Film crews clip their own action camera, 160 g, on the front of a hired quadcopter. The part wanted is the base it clips to.

- It sits on a flat top plate. In mm from the craft's centre, y aft, four M3 screws pass down at (±18, −80) and (±10, −45); their flanged heads are 6.9 mm across.
- The plate's front edge is at y = −84, and the battery's pad begins at y = −37.
- The camera's holder has two prongs, which enter gaps of 3.3 mm on either side of a 3 mm middle prong. An M5 bolt runs across.
- The M5 nut, 8 mm across flats, must not fall out when the bolt is removed in a field, nor turn when it is tightened.
- At full throttle the camera presses down with 10 N.
- It should calm vibration and survive a knock that tears at the camera.
- Yearly need: 2,000.

Damping and survival both point to a tough elastomer, so base and prongs are one TPU moulding. Two slides form the cross hole and its pockets.

The outer prongs are 5.1 mm thick, because they house the hardware. One has a round pocket, 10 mm across and 2.6 mm deep, for the bolt's head. The other has a hexagon 7.7 mm across flats and 3.5 mm deep: 0.3 mm less than the nut, so the TPU grips it with the bolt out. A 0.5 mm lead-in helps it start.

The prongs spread to a foot 23 mm long, with a 12 mm radius behind that props them against a knock from ahead. The bolt lies 11 mm above the plate.

The base is 3.5 mm thick and narrows aft from the wide front screw pair to the rear pair. It ends at y = −40.3, 3.3 mm short of the battery's pad.

The part in FreeCAD (millimetres):

```python
"""Camera mount. Three-prong base for an action camera. x and y from the craft's centre, y aft, z up; the top plate's upper face, on which it sits, is at z = 40."""

import math
import FreeCAD as App
import Part
from FreeCAD import Vector

BOTTOM_T, ARM_T, MIDDLE_T, TOP_T = 3, 6, 3, 2
BAY_H = 20
Z_BOTTOM = 6
Z_ARM = Z_BOTTOM + BOTTOM_T
Z_MIDDLE = Z_ARM + ARM_T
Z_DECK = Z_MIDDLE + MIDDLE_T
Z_TOP = Z_DECK + BAY_H
Z_ROOF = Z_TOP + TOP_T
M3_CLEAR = 3.2
FRONT_POST = (10, -45)
CHEEK_LUG = (18, -80)
MOUNT_T, MOUNT_R = 3.5, 3
MOUNT_EDGE = [(21.3, -84), (21.3, -76), (14.4, -70), (14.4, -40.3), (7.5, -40.3), (3, -49)]
PRONG_T, PRONG_GAP, PRONG_X = 3, 3.3, 9.9  # three-prong action camera joint, M5
PRONG_AXIS, PRONG_R, PRONG_FEET, PRONG_BLEND = (-74.5, 51), 7.3, (-83.5, -60.5), 12
PRONG_HOLE, BOLT_POCKET = 5.2, (10, 2.6)
NUT_POCKET, NUT_LEAD = (7.7, 3.5), 0.5  # grips an M5 nut, 8 across flats, when the bolt is out
DRAFT = 1


def pair(*points):
    return [(side * x, y) for x, y in points for side in (1, -1)]


def whole(half):
    return half + [(-x, y) for x, y in reversed(half)]


def line(a, b):
    return Part.LineSegment(a, b).toShape()


def arc(a, b, c):
    return Part.Arc(a, b, c).toShape()


def outline(points, radius, z, inset=0):
    """A counterclockwise polygon at height z, its corners rounded, then drawn in by inset."""
    points = [Vector(x, y, z) for x, y in points]
    arcs = []
    for i, corner in enumerate(points):
        before = (corner - points[i - 1]).normalize()
        after = (points[(i + 1) % len(points)] - corner).normalize()
        n1, n2 = Vector(before.y, -before.x, 0), Vector(after.y, -after.x, 0)  # outward
        turn = 1 if before.cross(after).z > 0 else -1
        centre = corner - (n1 + n2) * (turn * radius / (1 + n1.dot(n2)))
        r = turn * radius - inset
        arcs.append((centre + n1 * r, centre + (n1 + n2).normalize() * r, centre + n2 * r))
    edges = []
    for this, following in zip(arcs, arcs[1:] + arcs[:1]):
        edges += [arc(*this), line(this[2], following[0])]
    return Part.Wire(edges)


def prong_cylinder(d, x, length):
    return Part.makeCylinder(d / 2, length, Vector(x, *PRONG_AXIS), Vector(1, 0, 0))


def nut_pocket(x, lead=0):
    r = (NUT_POCKET[0] / 2 + lead) / math.cos(math.pi / 6)
    points = [
        Vector(x, PRONG_AXIS[0] + r * math.cos(i * math.pi / 3), PRONG_AXIS[1] + r * math.sin(i * math.pi / 3))
        for i in range(6)
    ]
    return Part.makePolygon(points + points[:1])


def on_prong(angle):
    return Vector(-PRONG_X, PRONG_AXIS[0] + PRONG_R * math.cos(angle), PRONG_AXIS[1] + PRONG_R * math.sin(angle))


base, top, lean = Z_ROOF + MOUNT_T, PRONG_AXIS[1] + PRONG_R + 1, math.tan(math.radians(DRAFT / 2))
slope = (top - base) * lean

# Side profile of the prongs: a round head, tangent flanks and a blend at the second foot
feet, tangents = [], []
for foot, way in zip(PRONG_FEET, (-1, 1)):
    reach = math.dist((foot, base), PRONG_AXIS)
    angle = math.atan2(base - PRONG_AXIS[1], foot - PRONG_AXIS[0]) + way * math.acos(PRONG_R / reach)
    feet.append(Vector(-PRONG_X, foot, base))
    tangents.append(on_prong(angle))
flank = (tangents[1] - feet[1]).normalize()
setback = PRONG_BLEND / math.tan(flank.getAngle(Vector(0, 1, 0)) / 2)
blend_start = feet[1] + flank * setback
blend_end = feet[1] + Vector(0, setback, 0)
blend_centre = blend_end + Vector(0, 0, PRONG_BLEND)
blend_middle = blend_centre + (feet[1] - blend_centre).normalize() * PRONG_BLEND
profile = Part.Wire([
    line(feet[0], tangents[0]),
    arc(tangents[0], on_prong(math.pi / 2), tangents[1]),
    line(tangents[1], blend_start),
    arc(blend_start, blend_middle, blend_end),
    line(blend_end, feet[0]),
])
block = Part.Face(profile).extrude(Vector(2 * PRONG_X, 0, 0))

prongs = []
for x0, x1 in ((-PRONG_X, -PRONG_T / 2 - PRONG_GAP), (-PRONG_T / 2, PRONG_T / 2), (PRONG_T / 2 + PRONG_GAP, PRONG_X)):
    section = Part.makePolygon([
        Vector(x0, 0, base),
        Vector(x1, 0, base),
        Vector(x1 - slope, 0, top),
        Vector(x0 + slope, 0, top),
        Vector(x0, 0, base),
    ])
    prongs.append(block.common(Part.Face(section).extrude(Vector(0, -100, 0))))

inset = MOUNT_T * math.tan(math.radians(2 * DRAFT))
edge = whole(MOUNT_EDGE)
plate = Part.makeLoft([outline(edge, MOUNT_R, Z_ROOF), outline(edge, MOUNT_R, base, inset)], True, True)
part = plate.multiFuse(prongs).removeSplitter()

part = part.cut(prong_cylinder(PRONG_HOLE, -PRONG_X, 2 * PRONG_X))
part = part.cut(prong_cylinder(BOLT_POCKET[0], PRONG_X - BOLT_POCKET[1], BOLT_POCKET[1]))
part = part.cut(Part.Face(nut_pocket(-PRONG_X)).extrude(Vector(NUT_POCKET[1], 0, 0)))
part = part.cut(Part.makeLoft([nut_pocket(-PRONG_X, NUT_LEAD), nut_pocket(NUT_LEAD - PRONG_X)], True))
for x, y in pair(CHEEK_LUG, FRONT_POST):
    part = part.cut(Part.makeCylinder(M3_CLEAR / 2, 2 * base, Vector(x, y, 0)))

result = part.removeSplitter()
Part.show(result)
```
